An air cylinder balances the robot's upper arm by pulling on this lever, and the same lever ends the shoulder's travel.

It sits on a Ø60 shaft, on a seat 20 long, with two keys 18 wide, 11 high and 18 long at 0° and 180°. A bearing seal lies on one side and a Ø80 lock nut on the other. On the seal's side, at radius 105 and 27°, stands the cylinder's pin: Ø20, with an M10 screw through it and a Ø37 washer round it. The pull is 2.7 kN at most. Angles run anticlockwise, seen from the seal's side.

The shaft swings 105°. Seen from the lever, a Ø56 rubber buffer stands at radius 96, −4° at one end of travel, and another at radius 84, 145° at the other. The lever must meet each within a degree beyond, and takes 9 kN there. Make 60 a year.

Everything here lies in one plane, so a laser-cut plate does it: 20 thick, filling the seat, then bored and broached.

The keys decide the material. The cylinder gives up to 2.7 × 0.105 = 0.28 kN m. The first buffer pushes square to the lever's flank, 80 from the axis, and gives 9 × 0.08 = 0.72 kN m; the second gives less. At a stop the cylinder pulls the same way as the buffer pushes, so the keys carry up to 1.0 kN m. That is 33 kN at the shaft's surface, shared by two flanks of 18 x 4 mm: 231 MPa, back and forth. Mild steel would yield, so I use 42CrMo4.

The hub is Ø92, wider than the nut. One arm ends in a 20 radius round the cylinder's pin, just enough for its washer, and its flank meets the first buffer. A shorter arm at 115°, radius 76, meets the second. Hollow curves between them let the buffers come in close. The pin sits in a Ø20 recess 8 deep, so the M10 thread behind it isn't loaded sideways.

The model, in build123d:

```python
"""Lever."""

import math
from functools import cache
from build123d import *

LEAN = 21
KEYS = {4: (4, 2.5, 1.8), 5: (5, 3, 2.3), 6: (6, 3.5, 2.8), 8: (7, 4, 3.3), 18: (11, 7, 4.4)}  # DIN 6885: height, depth in the shaft, depth in the hub
SLIP = 0.04  # radial clearance of a hub that is pushed on by hand
LEAD = 0.5  # lead-in chamfer
KEY_PAIR = (0, 180)
SHAFT_D = 60
LEVER_T = 20
LEVER_R = 105
LEVER_ANGLE = 48
LEVER_TAIL = 76
LEVER_TAIL_ANGLE = 88
LEVER_PIN_D = 20
LEVER_PIN_SINK = 8


def polar(radius, angle):
    return radius * math.cos(math.radians(angle)), radius * math.sin(math.radians(angle))


def turned(point, angle):
    return polar(math.hypot(*point), math.degrees(math.atan2(point[1], point[0])) + angle)


def above(points, z):
    """Places at height z from which holes and screws go down."""
    return [Pos(x, y, z) for x, y in points]


def tangents(circles):
    """The straights of a band laid anticlockwise round circles (x, y, r); a negative r is a hollow bend."""
    runs = []
    for (x, y, r), (u, v, s) in zip(circles, circles[1:] + circles[:1]):
        way = math.atan2(v - y, u - x) - math.acos((r - s) / math.hypot(u - x, v - y))
        runs.append((Vector(x + r * math.cos(way), y + r * math.sin(way)), Vector(u + s * math.cos(way), v + s * math.sin(way)), way))
    return runs


def wrap(circles, grow=0, z=0):
    """The face inside that band, grown all round."""
    circles = [(x, y, r + grow) for x, y, r in circles]
    runs, edges = tangents(circles), []
    for (x, y, r), (_, start, before), (end, onward, after) in zip(circles, runs[-1:] + runs, runs):
        middle = before + ((after - before) % math.tau if r > 0 else -((before - after) % math.tau)) / 2
        edges += [Edge.make_three_point_arc(start, (x + r * math.cos(middle), y + r * math.sin(middle)), end), Edge.make_line(end, onward)]
    return Pos(0, 0, z) * Face(Wire(edges))


def cutter(*points):
    """A round cutter from its half outline (r, z), which starts and ends on the axis."""
    return Solid.revolve(Face(Wire.make_polygon([(r, 0, z) for r, z in points])), 360, Axis.Z)


def bored(places, diameter, depth, lead=0):
    """Plain holes, with a lead-in where something is fitted."""
    mouth = [(diameter / 2 + lead, 0), (diameter / 2, -lead)] if lead else [(diameter / 2, 0)]
    tool = cutter((0, 0), *mouth, (diameter / 2, -depth), (0, -depth))
    return [at * tool for at in places]


def keyway(diameter, width, start, end):
    """The DIN 6885 keyway of a hub, on its +x side."""
    return Solid.make_box(diameter / 2 + KEYS[width][2], width, end - start, Plane((0, -width / 2, start)))


def paired(*cuts):
    """The same cuts on both sides of a shaft or hub."""
    return [Rot(0, 0, turn) * tool for tool in cuts for turn in KEY_PAIR]


def cut(*tools):
    """Takes lists of cutters out of the part that is being built."""
    add([tool for group in tools for tool in (group if isinstance(group, list) else [group])], mode=Mode.SUBTRACT)


SHAFT_KEY_W, HUB_BORE = 18, SHAFT_D + 2 * SLIP  # the shaft keeps its size for the bearings
LEVER_PIN = polar(LEVER_R, LEVER_ANGLE - LEAN)
LEVER_OUTLINE = [(*turned(at, LEVER_ANGLE - LEAN), radius) for at, radius in (
    (polar(70, -37), -20), ((LEVER_R, 0), 20), (polar(78, 45), -28), (polar(LEVER_TAIL, LEVER_TAIL_ANGLE), 13), (polar(68, LEVER_TAIL_ANGLE + 31), -20), ((0, 0), 46))]


@cache
def make_lever():  # its two arms meet the shoulder's buffers
    with BuildPart() as lever:
        extrude(wrap(LEVER_OUTLINE), LEVER_T, dir=(0, 0, 1))
        cut(bored(above([(0, 0)], LEVER_T), HUB_BORE, LEVER_T, LEAD), paired(keyway(SHAFT_D, SHAFT_KEY_W, 0, LEVER_T)))
        cut(bored(above([LEVER_PIN], LEVER_T), LEVER_PIN_D, LEVER_PIN_SINK, LEAD), bored(above([LEVER_PIN], LEVER_T), 10, LEVER_T))
    return lever.part


result = make_lever()
```
